- Where it sits: between a drone's frame plate and the plastic cover below it, on an M6 stud that comes down through the plate from a frame post.
- Datum: the plate's underside. The cover's inner face lies 15 mm below it and has an 11.6 mm hole on the stud's axis.
- From below, a hanger with an 11 mm spigot is screwed onto the same stud. The spigot passes the hole and must find metal at the cover's inner face.
- The piece clamps the plate to the post before the cover is fitted, and keeps the cover from moving up.
- The four hangers carry a battery box of about 35 kg; at 3 g that is 260 N each.
- Spray gets in here. 480 a year.

This is a long nut. Tapped M6 right through, it tightens on the stud and clamps plate to post by itself, so the frame is firm before the cover goes on.

Hexagon bar gives the spanner its flats without milling. Sawing, facing both ends to 14.96 mm, drilling and tapping are the only cuts. The facing is needed because plate and spigot both clamp on these ends, and a sawn end is too rough and out of square for that. At 16 mm across flats the end face overlaps the 11.6 mm hole by 2.2 mm all round, enough to stop the cover from rising. The spigot lands on the same face, so the hanger is tightened metal to metal and the plastic isn't squeezed.

The 260 N hangs on the stud, and the nut sees mainly clamping force. 6061-T6 is ample for that. Anodising keeps it from corroding in the spray.

CAD program (CadQuery, mm):

```python
"""Shell spacer."""

import math
import cadquery as cq

PLATE_T, PLATE_GAP = 3.04, 24
PLATE_Z = PLATE_GAP + PLATE_T
SHELL_IN = 42
SPACER_FLATS = 16

SHELL_SPACER_L = SHELL_IN - PLATE_Z


def make_shell_spacer():
    """A long nut on its stud: it clamps the lower plate to the post. z = 0 is the end at the cover; the top end meets the plate's underside."""
    return (
        cq.Workplane("XY")
        .polygon(6, SPACER_FLATS / math.cos(math.pi / 6))
        .circle(6 / 2)
        .extrude(SHELL_SPACER_L)
    )


result = make_shell_spacer()
```
